- Sits under a blade server's main board and takes the pull of the processor's heat sink, so that the board stays flat.
- Four M3 male posts come down through the board at x ±35, y ±21.5 mm from the processor's middle. Their tips end 2.5 mm below the board's underside.
- Between part and board lies a 0.2 mm insulating film.
- Below, raised pads on the chassis floor stand 2.6 mm under the board at the same four places.
- Free area in plan: 110 × 66 mm about the processor's middle.
- Load: 63 N pull at each post from the sink's springs, 250 N together, which the board returns over the socket's area. The socket's own clamp adds to this; its force is still to be confirmed.
- Dry air up to 55 °C.
- 200,000 pieces a year, two in each blade.

With 2.4 mm between film and floor pads, stiffness has to come from the material and from using nearly all of that height. I choose a plain plate of S355 structural steel, 2.28 mm thick, stamped and zinc-plated. It clears the floor pads by 0.1 mm, so they back it up when someone presses on the board.

The plate is 84 × 58 mm with 5 mm corners, and the posts screw straight into it. Its thickness gives 4.5 turns of M3 thread, and the post tips end level with its underside.

As a worst case I put the 250 N at the middle of the 70 mm span: 250 × 70 / 4 = 4,375 N mm. The section there is 53 mm wide, beside the 5 mm hole for the die's pilot, so the stress is 4,375 / (53 × 2.28² / 6) = 95 MPa. Yield is 355 MPa. The rest is reserve for the socket's clamp, to be checked once its force is known.

CAD program (FreeCAD, mm):

```python
"""Backplate. Backs the whole socket from under the board; the four posts screw into it"""

import FreeCAD as App
import Part
from FreeCAD import Vector

SINK_BOLTS = [(x, y) for x in (-35, 35) for y in (-21.5, 21.5)]
BACKPLATE = (42, 29, 5)
BACKPLATE_T = 2.28

long, wide, r = BACKPLATE
plate = Part.makeBox(2 * long, 2 * wide, BACKPLATE_T, Vector(-long, -wide, 0))
corners = [
    e
    for e in plate.Edges
    if abs(e.Vertexes[0].Z - e.Vertexes[1].Z) > BACKPLATE_T / 2
]
plate = plate.makeFillet(r, corners)

holes = [Part.makeCylinder(3 / 2, BACKPLATE_T, Vector(x, y, 0)) for x, y in SINK_BOLTS]
holes.append(Part.makeCylinder(5 / 2, BACKPLATE_T))  # for the die's pilot

result = plate.cut(holes)
Part.show(result)
```
